A desk robot for schools needs a roof that takes a leaning hand: 50 N down at its middle. Take as datum the front top edge of the body's rear wall, which is 3 mm thick.

The roof hangs between two 3 mm side plates with inner faces 60 mm apart, a spacing that other parts set. Each has one slot, 10.25 x 3.25, centred 21.8 mm ahead of the datum and 3.9 below it, sloping 16° down to the front. The side plates end about 6 mm behind the datum. A screwdriver must pass straight down 32.4 mm ahead of the datum, with the roof in place. Pupils fit it by hand. 3,000 a year, indoor use.

Bending across the 60 mm span settles the section. A 34 mm long plate of 3 mm acrylic sees 50 x 60/4 = 750 N mm, or 15 MPa over its full length, against about 70 at which acrylic breaks.

The length comes from its two ends. The front edge stops 3.5 mm short of the screwdriver's centre line, and the rear edge covers the top of the rear wall. The single pair of tabs, 10 mm long, sits towards the front, so a press at the back tilts the plate. The rear wall's edge lies under 1 mm below and catches it.

It is laser cut, 59.7 mm wide between the tabs so that it does not spread the side plates, and 66 mm over them. The tab tips are chamfered 0.5 mm.

CAD program (CadQuery, mm):

```python
"""Top plate, drawn flat, with y to the front. The origin is the middle of its rear lower edge, in place 4.6 behind the datum and 2.1 above it."""

import cadquery as cq

SHEET = 3  # extruded acrylic to ISO 7823-2, 2.85 to 3.15
SHOULDER_GAP = 0.15  # at each side of a cross plate, so that the standoffs alone set the width
TAB_LEAD = 0.5
TIE = 60
INSIDE = TIE / 2
OUTSIDE = INSIDE + SHEET
TOP_LONG = 34
TOP_TABS = [(22, 32)]  # from the rear edge; ahead of the comb that rises from the top of each side plate, whose root stays whole


def tabbed(rear, front, tabs, tip=OUTSIDE, gap=SHOULDER_GAP):
    """A cross plate from rear to front, with tabs on both sides that have a lead-in."""
    plate = (
        cq.Workplane("XY")
        .center(0, (rear + front) / 2)
        .rect(2 * (tip - SHEET - gap), front - rear)
        .extrude(SHEET)
    )
    for start, end in tabs:
        plate = plate.union(
            cq.Workplane("XY")
            .center(0, (start + end) / 2)
            .rect(2 * tip, end - start)
            .extrude(SHEET)
            .edges("|Z")
            .chamfer(TAB_LEAD)
        )
    return plate


result = tabbed(0, TOP_LONG, TOP_TABS)
```
